Behind the end shield of a small motor turns an open fan. It needs a guard that also guides the air: in from behind, then forward along the motor's round barrel. Positions are from the joint between housing and end shield, rearwards positive.

- The end shield is a cylinder 87.9 mm across, from 0 to 14 mm. It has three radial M4 threads at 4 mm, on top and at both sides.
- The fan is 78 mm across and runs from 21 to 36 mm. The shaft ends at 39.2 mm.
- The fan draws air in near its centre and throws it out at its rim.
- No opening may admit a 12.5 mm probe (IP20).
- Stay within a 90 mm square before paint, apart from screw heads, and within 65 mm behind the joint.
- 30,000 a year, for indoor use beside packed goods.

This is a thin cup with a pierced end, wanted 30,000 times a year, so it is drawn from 0.8 mm DC01 sheet, then trimmed, pierced and painted.

The cup is 90 mm square outside. Its flats pass the round end shield with 0.25 mm to spare, and the air goes forward through the four corners. Left square, with the same 8 mm radius, a corner would stand 15.6 mm off the shield and admit the probe. An 18 mm bevel brings the gap down to about 7 mm at most.

The grille has 33 radial slots, 4 mm wide, between 8 and 30 mm radius. Together they open about 1,300 mm², against 1,120 mm² at the corners, so the inlet is not the tighter end. Outside them the sheet is closed, so air from the blade tips is not blown back out. The webs are at least 1.6 mm wide, twice the sheet's thickness.

At 42 mm deep, the cowl clears the shaft end by 2 mm. Three 4.5 mm holes take the M4 screws.

The part in CadQuery (millimetres):

```python
"""Fan cowl."""

import cadquery as cq

FRAME = 90
CLEAR = {3: 3.4, 4: 4.5, 6: 6.6}
COWL_L, COWL_T, COWL_BEVEL, COWL_R, COWL_END_R, COWL_SCREW_Z = 42, 0.8, 18, 8, 2.5, 4
COWL_SCREWS = 3
VENT_W, VENTS = 4, [(22, 20, 28), (11, 10, 14)]  # rings of slots over the fan's eye: number, and the radii at which the centres of their round ends lie


cowl = (
    cq.Workplane("XY")
    .rect(FRAME, FRAME)
    .extrude(COWL_L)
    .edges("|Z")
    .chamfer(COWL_BEVEL)
    .edges("|Z")
    .fillet(COWL_R)
    .faces(">Z")
    .edges()
    .fillet(COWL_END_R)
    .faces("<Z")
    .shell(-COWL_T)
)

for count, inner, outer in VENTS:
    vents = (
        cq.Workplane("XY", origin=(0, 0, COWL_L))
        .polarArray((inner + outer) / 2, 0, 360, count)
        .slot2D(outer - inner + VENT_W, VENT_W)
        .extrude(-COWL_T)
    )
    cowl = cowl.cut(vents)

screw_hole = (
    cq.Workplane("YZ", origin=(FRAME / 2, 0, COWL_SCREW_Z))
    .circle(CLEAR[4] / 2)
    .extrude(-2 * COWL_T)
)
for k in range(COWL_SCREWS):
    cowl = cowl.cut(screw_hole.rotate((0, 0, 0), (0, 0, 1), 90 * k))

result = cowl
```
